When a robot's arm swings down too far, this piece lands on a flat seat on the base and stops it. It sits in a pocket in the aluminium hub's underside, 42 × 20 mm with 7 mm corners and 2 mm deep, whose middle is 36 mm from the arm's pivot. The hub must be 9 mm from the seat when the piece first touches it. The drive can push with 330 N m for half a second, and the place is hosed down daily. 600 are needed a year.

The drive's steady push is 330/0.036 = 9.2 kN, and the piece must give a little without being crushed. An arm that lands while it moves strikes harder, and the drive can turn it at up to 900 degrees a second. I mould it in polyether urethane of 95 Shore A, which resists water and tearing; a polyester grade would break down in the wet. The block is 11 mm high: 2 mm in the pocket and 9 mm proud. Bonding holds it, so no screw head can meet the seat.

The landing face, after draft and a 2.5 mm rounding, is about 510 mm², which makes 18 MPa under the steady push; how far it yields is to be tested, both under that push and in a landing at full speed, before the piece is relied on as a stop. The rounding also keeps the edge from being pinched off. A recess of 32 × 6 mm, 5 mm deep, in the bonded back leaves walls of 5 to 7 mm, so that the moulding cools evenly and does not sink. The sides have 2 degrees of draft.

The part in build123d (millimetres):

```python
"""Bumper. The middle of its bonded back is the origin, and its landing face points up; under the hub it points down."""

from build123d import *

BUMPER_L = 42
BUMPER_W = 20
BUMPER_T = 11
BUMPER_CORE = (32, 6, 5)  # in its bonded back, for an even wall: length, width, depth


def panel(w, h, r, plane=Plane.XY, at=(0, 0)):
    """The sketch of a rounded rectangle."""
    with BuildSketch(plane) as sketch:
        with Locations(at):
            RectangleRounded(w, h, r)
    return sketch.sketch


with BuildPart() as bumper:
    extrude(panel(BUMPER_L, BUMPER_W, 7), BUMPER_T, taper=2)
    fillet(bumper.edges().group_by(Axis.Z)[-1], 2.5)
    extrude(panel(*BUMPER_CORE[:2], 2), BUMPER_CORE[2], taper=2, mode=Mode.SUBTRACT)

result = bumper.part
```
